Top cover of a small self-driving barrow; it ties the frame together and shields what lies beneath. Datum: top, middle of the front edge; y runs rearward.

- Frame: rails 30 wide at x ±185, tops 3 below datum, y 11 to 1,010.
- Hitch: four M12 on 134 x 72, 192 below the top, through the front and an 8 plate behind it, which is welded to the rails.
- Tower: M6 at x ±222, y 60 and 255; cables pass between.
- Batteries: 328 x 267, lifted out at y 485.
- Hatch over them: lid 360 x 364 on a gasket; six M6 press-in nuts at x 0 and ±130, y 315 and 655.
- Actuator: 42 wide, sweeps y 718 to 803 at x 0.
- Hinge plates: 8 x 91 at x ±166, y 910.
- Tyres: diameter 476, x 225 to 430, axle at y 835, 287 down; they come off sideways.
- Charger: two M8, 76 apart, round (302, 471).
- Breaker: 14 toggle in the left side (-x), 293 along from its front corner (y 329), 70 down, between two M4 48 apart.
- Earth: M6 press-in stud at (-146, 115).
- Load: two skip feet, 440 N each, at (±203, 375).
- Muck and hosing. 25 a year.

One sheet of 3 mm S235, laser cut and folded, gives the top, front apron, side skirts and end skirt. The corners are welded and dressed, so no open seam faces the hose. The bends keep an inside radius of one thickness, with reliefs where they meet.

The skip's feet stand almost on the rails' outer edges, so the sheet passes their 440 N on with little bending. The apron is 262 deep in the middle to take the hitch bolts, and sweeps up to 170 at its corners.

The arches have a 254 radius round the axle. That leaves 16 round the tyre, enough to draw the wheel off sideways. The battery opening is 336 x 316, 4 clear at each side of the pack. The actuator's slot is 56 x 116 and the hinge plates' slots are 11 x 96.

The sides flare by 3 degrees and the front's wings sweep back by 15.

The model, in FreeCAD:

```python
"""Deck. Top, apron, side skirts and end skirt folded from one sheet; the corners are welded and dressed. Origin: top of the apron."""

from math import acos, asin, atan2, ceil, cos, degrees, hypot, radians, sin, tan
import FreeCAD as App
import Part
from FreeCAD import Vector

DECK_T = 3
PLATE = 8
SEAM = 0.3  # gap of a welded corner
CLEAR = {3: 3.4, 4: 4.5, 5: 5.5, 6: 6.6, 8: 9, 10: 11, 12: 13.5}  # clearance holes by thread
CLINCH_HOLE = {3: 4.2, 4: 5.4, 6: 8.7}
DECK_Z, DECK_L = 525, 1020
DECK_HALF, DECK_FLARE = 337, 3  # at the apron's corners; degrees a side
FACE_HALF, WING = 200, 15  # flat middle of apron and tower; sweep of their wings
APRON_SIDE, APRON_MID, APRON_KNEE, APRON_SLOPE = 170, 262, 122, 35
APRON_R, APRON_SWEEP_R = 85, 215
SKIRT_KNEE, SKIRT_END, ARCH_R = (140, 168), 80, 254
HATCH_Y = 485
HATCH_OPEN = (336, 316)
HATCH_SCREWS = [(x, y) for x in (-130, 0, 130) for y in (-170, 170)]
CABLE_OPEN_Y, CABLE_OPEN = 150, (250, 190)  # under the tower
ROD_SLOT_Y, ROD_SLOT = 770, (56, 116)
CHARGER_AT, CHARGER_SCREWS = (302, 471), 76
BREAKER_AT, TOGGLE_D = (293, -70), 14  # along the left skirt, height
TOWER_BOLTS = [(x, y) for x in (-222, 222) for y in (60, 255)]  # from below, outside the rails
HITCH_Z = 333
HITCH_BOLTS = (134, 72)
AXLE_Y = 835
TYRE_R = 238
RAIL = (30, 50)
FRAME_HALF = 200
FRAME_IN = FRAME_HALF - RAIL[0]
HINGE = (910, 648)
CHEEK_R, CHEEK_TAPER = 23, 10  # round the hinge; degrees a side
CHEEK_HALF = (HINGE[1] - DECK_Z + DECK_T + 4 + CHEEK_R / sin(radians(CHEEK_TAPER))) * tan(radians(CHEEK_TAPER))
BOND_AT = (-146, 115)
BREAKER = ((64, 40, 50), BREAKER_AT, (48, 0))

sheet = []  # walls and bends
cuts = []  # openings and holes


def sind(a):
    return sin(radians(a))


def cosd(a):
    return cos(radians(a))


def tand(a):
    return tan(radians(a))


def grid(pitch, at=(0, 0)):
    """The corners of a rectangular screw pattern; two places if one pitch is 0."""
    return sorted({(at[0] + i * pitch[0] / 2, at[1] + j * pitch[1] / 2) for i in (-1, 1) for j in (-1, 1)})


def both_sides(*half):
    """The corners of an outline that is symmetric about x = 0, from those of its right half."""
    return [*half, *[(-c[0], *c[1:]) for c in reversed(half)]]


def frame(origin, x_dir, z_dir):
    """The placement of a plane with that x direction and normal."""
    x, z = Vector(*x_dir), Vector(*z_dir)
    return App.Placement(Vector(*origin), App.Rotation(x, z.cross(x), z, "ZXY"))


def normal(plane):
    return plane.Rotation.multVec(Vector(0, 0, 1))


def outline(corners):
    """A face through corners (x, y), or (x, y, radius) where one is rounded."""
    points = [Vector(c[0], c[1], 0) for c in corners]
    turns = []
    for i, c in enumerate(corners):
        corner = points[i]
        if len(c) == 2:
            turns.append([corner])
            continue
        radius = c[2]
        before = (points[i - 1] - corner).normalize()
        after = (points[(i + 1) % len(points)] - corner).normalize()
        half_angle = before.getAngle(after) / 2
        reach = radius / tan(half_angle)
        middle = corner + (before + after).normalize() * (radius / sin(half_angle) - radius)
        turns.append([corner + before * reach, middle, corner + after * reach])
    edges = []
    for i, turn in enumerate(turns):
        edges.append(Part.LineSegment(turns[i - 1][-1], turn[0]).toShape())
        if len(turn) == 3:
            edges.append(Part.Arc(*turn).toShape())
    return Part.Face(Part.Wire(edges))


def slab(plane, corners, thickness):
    """A flat solid that stands on the plane."""
    solid = outline(corners).extrude(Vector(0, 0, thickness))
    solid.Placement = plane
    return solid


def wall(plane, corners, thickness):
    """Adds a flat wall that stands on the plane."""
    sheet.append(slab(plane, corners, thickness))


def setback(angle, radius):
    """How far a bend of that radius reaches along each wall from the sharp corner."""
    return radius * tand(abs(angle) / 2)


def fold(plane, a, b, angle, thickness, radius=None):
    """Adds a bend along the edge a-b of a wall, which lies left of that edge; a positive angle turns toward the wall's thickness.
    Gives the plane of the next wall: x from b to a, y away from the bend."""
    radius = radius or thickness
    start, end, up = plane.multVec(Vector(*a, 0)), plane.multVec(Vector(*b, 0)), normal(plane)
    along = (end - start).normalize()
    centre = start + up * (thickness + radius if angle > 0 else -radius)
    axis = along * (-1 if angle > 0 else 1)
    profile = Part.Face(Part.makePolygon([start, end, end + up * thickness, start + up * thickness, start]))
    sheet.append(profile.revolve(centre, axis, abs(angle)))
    foot = start + along * (plane.Base - start).dot(along)
    turn = App.Rotation(axis, abs(angle))
    return frame(turn.multVec(foot - centre) + centre, along * -1, turn.multVec(up))


def holes(plane, places, diameter, depth):
    """Cuts round holes from the plane along its normal."""
    for x, y in places:
        cuts.append(Part.makeCylinder(diameter / 2, depth, plane.multVec(Vector(x, y, 0)), normal(plane)))


def openings(plane, places, size, radius, depth):
    """Cuts rectangles with round corners from the plane along its normal."""
    w, h = size[0] / 2, size[1] / 2
    for x, y in places:
        corners = [(x + i * w, y + j * h, radius) for i, j in ((-1, -1), (1, -1), (1, 1), (-1, 1))]
        cuts.append(slab(plane, corners, depth))


UNDERSIDE = frame((0, 0, 0), (-1, 0, 0), (0, 0, -1))  # a top face whose thickness hangs below it; its x runs to the left


def wing_y(x, front=0):
    """Where the swept wing's outer face lies at x."""
    return front + (x - FACE_HALF) * tand(WING)


def side_x(y, half, front=0):
    """Where the flared side's outer face lies at y."""
    return half + (y - wing_y(half, front)) * tand(DECK_FLARE)


def left_wall(half, front=0):
    """The outer face of a flared left side, with x along it and the normal pointing in."""
    return frame((-half, wing_y(half, front), 0), (-sind(DECK_FLARE), cosd(DECK_FLARE), 0), (cosd(DECK_FLARE), sind(DECK_FLARE), 0))


LEFT_SKIRT = left_wall(DECK_HALF)


def charger_screws():
    return [(CHARGER_AT[0] + s * CHARGER_SCREWS / 2 * sind(DECK_FLARE), CHARGER_AT[1] + s * CHARGER_SCREWS / 2 * cosd(DECK_FLARE)) for s in (-1, 1)]


t, bend = DECK_T, 2 * DECK_T
face = FACE_HALF - setback(WING, bend)
behind = (t + SEAM) / cosd(WING)
side_y0, side_y1 = wing_y(DECK_HALF) + behind, DECK_L - bend - t
side = [(side_x(y, DECK_HALF) - bend / cosd(DECK_FLARE), y) for y in (side_y0, side_y1)]
end = (side[1][0] - t, DECK_L - bend)
relief = bend + 2
wall(UNDERSIDE, both_sides((face, bend), (face, relief), (FACE_HALF + (relief - behind) / tand(WING), relief),
                           (side[0][0] - t, wing_y(side[0][0] - t) + behind), *side, (end[0], side_y1), end), t)
# apron with its two wings
apron = fold(UNDERSIDE, (-face, bend), (face, bend), 90, t)
deep = APRON_MID - bend
edge = deep - (face - APRON_KNEE) * tand(APRON_SLOPE)
wall(apron, both_sides((face, 0), (face, edge), (APRON_KNEE, deep, APRON_R)), t)
span, shallow = (DECK_HALF - FACE_HALF) / cosd(WING) - setback(WING, bend), APRON_SIDE - bend
for s in (1, -1):
    wing = fold(apron, *[(s * face, 0), (s * face, edge)][::s], WING, t)
    knee = (edge - shallow) / tand(APRON_SLOPE) + 14
    wall(wing, [(-s * v, u, *r) for v, u, *r in [(-bend, 0), (edge, 0), (edge - 4 * tand(APRON_SLOPE), 4), (shallow, knee, APRON_SWEEP_R),
                                               (shallow, span), (-bend, span, bend)]], t)
# side skirts with the wheel arches
arch, start = (AXLE_Y, DECK_Z - TYRE_R), side_y0 - bend * sind(DECK_FLARE)
rise = degrees(asin(ARCH_R / hypot(arch[0] - SKIRT_KNEE[0], arch[1] - SKIRT_KNEE[1])) - atan2(arch[1] - SKIRT_KNEE[1], arch[0] - SKIRT_KNEE[0]))
fall = degrees(acos((arch[1] - SKIRT_END) / ARCH_R))
for s in (1, -1):
    skirt = fold(UNDERSIDE, *[(s * x, y) for x, y in side][::s], 90, t)

    def at(y, depth):
        return Vector(-s * side_x(y, DECK_HALF), y, -depth)

    def on_arch(angle):
        return at(arch[0] + ARCH_R * sind(angle), arch[1] - ARCH_R * cosd(angle))

    line = Part.makePolygon([on_arch(fall), at(DECK_L, SKIRT_END), at(DECK_L, bend), at(start, bend), at(start, APRON_SIDE), at(*SKIRT_KNEE), on_arch(-rise)])
    arc = Part.Arc(on_arch(-rise), on_arch(0), on_arch(fall)).toShape()
    sheet.append(Part.Face(Part.Wire(line.Edges + [arc])).extrude(normal(skirt) * t))
# end skirt
skirt = fold(UNDERSIDE, end, (-end[0], end[1]), 90, t)
half = side_x(DECK_L - t, DECK_HALF) - t - SEAM
wall(skirt, both_sides((half, 0), (half, SKIRT_END - bend)), t)
# openings and holes
top = frame((0, 0, -t), (1, 0, 0), (0, 0, 1))
openings(top, [(0, HATCH_Y)], HATCH_OPEN, 4, t)
openings(top, [(0, CABLE_OPEN_Y)], CABLE_OPEN, 20, t)
openings(top, [(0, ROD_SLOT_Y)], ROD_SLOT, 20, t)
openings(top, grid((2 * FRAME_IN - PLATE, 0), (0, HINGE[0])), (PLATE + 3, ceil(2 * CHEEK_HALF + 3)), 1.5, t)
holes(top, [(x, HATCH_Y + y) for x, y in HATCH_SCREWS], CLINCH_HOLE[6], t)
holes(top, TOWER_BOLTS, CLEAR[6], t)
holes(top, [BOND_AT], 6, t)
holes(top, charger_screws(), CLEAR[8], t)
holes(LEFT_SKIRT, [BREAKER_AT], TOGGLE_D + 1, t)
holes(LEFT_SKIRT, grid(BREAKER[2], BREAKER_AT), CLEAR[4], t)
holes(frame((0, t, 0), (1, 0, 0), (0, -1, 0)), grid(HITCH_BOLTS, (0, HITCH_Z - DECK_Z)), CLEAR[12], t)

deck = sheet[0].multiFuse(sheet[1:]).removeSplitter()
result = deck.cut(cuts)
Part.show(result)
```
